A portable welding carriage runs along this straight rail, which guides it, carries its drive rack and joins end to end with the next rail; 300 are needed a year, for use among spatter and dust. Heights are from the underside: four spool rollers with 20° flanks, 17 mm in diameter at the root and 24 mm at the rim, turn on upright axes 29.8 mm either side of the middle and run at 12 mm; a rack 10 mm square with 318 teeth of module 1.5 has its top at 29.3 mm and takes seven M4 × 10 screws from below, 49 teeth apart about the middle; a joining key 25 × 6 mm lies at 9 mm, its M5 set screws reached from below 15 and 40 mm from one end and 28 mm from the other. Two feet 1,110 mm apart and two movable stops clamp underneath with M5 nuts for a 5 mm slot, and the loaded carriage weighs 13 kg.

Rollers, rack and clamps need the same shape all along the rail, so one extruded section does the work. At 450 m a year the die pays, and 6063 extrudes cleanly.

The flanges have the rollers' 20° flanks and end 42 mm apart with a 6.6 mm nose, which leaves 0.3 mm to the rollers' roots. A groove 10.2 mm wide and 4.7 mm deep holds the rack sideways. The T-slot below lets feet and stops clamp anywhere.

The key's room, 25.4 × 6.5 mm, lies near mid-height, where it costs little stiffness. The rack screws use it too: their heads go up through 7.5 mm holes and seat on its roof. That roof is 3.8 mm thick, so 6.2 mm of screw reaches the rack.

With 128 N midway between the feet, bending is 128 × 1,110 / 4 = 35.5 N m, about 18 MPa at a screw hole. Sag governs: 0.5 mm with rigid feet, 2.1 mm with free ones.

The rail is sawn to 318 pitches, 1,498.5 mm, drilled in a jig and anodised.

CAD program (build123d, mm):

```python
"""Rail."""

from math import pi, radians, tan
from build123d import *

X = Vector(1, 0, 0)
Y = Vector(0, 1, 0)
Z = Vector(0, 0, 1)
CUT = Mode.SUBTRACT
LOW = (Align.CENTER, Align.CENTER, Align.MIN)


def span(size, middle=0):
    return middle - size / 2, middle + size / 2


CLEARANCE = {3: 3.4, 4: 4.5, 5: 5.5, 6: 6.6, 8: 9}
MODULE, RACK_TEETH = 1.5, 318
RACK_PITCH = pi * MODULE
RAIL_L = RACK_TEETH * RACK_PITCH  # 1500 nominal: whole teeth, so that sections join in pitch
RAIL_W = 42
RAIL_H = 24
RAIL_CORE = 29
FLANGE_NOSE, FLANK = 6.6, 20
RACK, RACK_TOP = 10, 29.3  # square bar
RACK_SEAT = RACK_TOP - RACK
RACK_SCREWS = [49 * k * RACK_PITCH for k in range(-3, 4)]
T_SLOT = (5.3, 1.8, 11, 6.4)  # slot 5: mouth, lip, width, depth
KEY, KEY_Z, KEY_OUT = (90, 25, 6), 9, 40
KEY_ROOM = (25.4, 6.5)
KEY_X = RAIL_L / 2 + KEY_OUT - KEY[0] / 2
KEY_SCREWS = (-35, -10, 33)  # the third locks the next section


def seat(at, way, across=None):
    """A place whose z points along way."""
    return Location(Plane(Vector(at), x_dir=across, z_dir=way))


def boss(points, way, d, length, mode=Mode.ADD):
    with Locations(*[seat(p, way) for p in points]):
        Cylinder(d / 2, length, align=LOW, mode=mode)


def drill(points, way, d, depth):
    boss(points, way, d, depth, CUT)


def outline(points, plane=Plane.XY):
    """A sketch through corners (u, v) or (u, v, radius)."""
    with BuildSketch(plane, mode=Mode.PRIVATE) as sketch:
        with BuildLine():
            Polyline([p[:2] for p in points], close=True)
        make_face()
        for u, v, radius in (p for p in points if len(p) == 3 and p[2]):
            fillet(sketch.vertices().sort_by_distance((u, v, 0))[0], radius)
    return sketch.sketch


def prism(axis, points, start, end, mode=Mode.ADD):
    """An outline extruded along an axis. Its corners are (y, z) along X, (x, z) along Y and (x, y) along Z."""
    plane = Plane.YZ.offset(start) if axis == X else Plane.XZ.offset(-start) if axis == Y else Plane.XY.offset(start)
    extrude(outline(points, plane), end - start, dir=axis, mode=mode)


def mirrored(points):
    """A half outline and its mirror image in u."""
    return points + [(-p[0], *p[1:]) for p in reversed(points)]


def flange_half(y):
    """Half the thickness of the rail's flange, y from the rail's middle."""
    return FLANGE_NOSE / 2 + (RAIL_W / 2 - y) * tan(radians(FLANK))


def rail_section():
    mouth, lip, wide, deep = T_SLOT
    core, nose, mid, groove = RAIL_CORE / 2, RAIL_W / 2, RAIL_H / 2, RACK / 2 + 0.1
    rim = mirrored([(wide / 2, deep), (wide / 2, lip), (mouth / 2, lip), (mouth / 2, 0), (core - 0.6, 0), (core, 0.6),
                    (core, mid - flange_half(core)), (nose, mid - flange_half(nose)), (nose, mid + flange_half(nose)),
                    (core, mid + flange_half(core)), (core, RAIL_H - 0.6), (core - 0.6, RAIL_H), (groove, RAIL_H), (groove, RACK_SEAT)])
    return rim, mirrored([(KEY_ROOM[0] / 2, KEY_Z), (KEY_ROOM[0] / 2, KEY_Z + KEY_ROOM[1])])


rim, keyway = rail_section()
with BuildPart() as rail:
    prism(X, rim, *span(RAIL_L))
    prism(X, keyway, *span(RAIL_L), CUT)
    drill([(x, 0, RACK_SEAT) for x in RACK_SCREWS], -Z, CLEARANCE[4], 5)
    drill([(x, 0, 0) for x in RACK_SCREWS], Z, 7.5, KEY_Z)  # way for the rack screws
    drill([(KEY_X + x - RAIL_L * (x > 0), 0, 0) for x in KEY_SCREWS], Z, 4, KEY_Z)  # way for the key to the set screws

result = rail.part
```
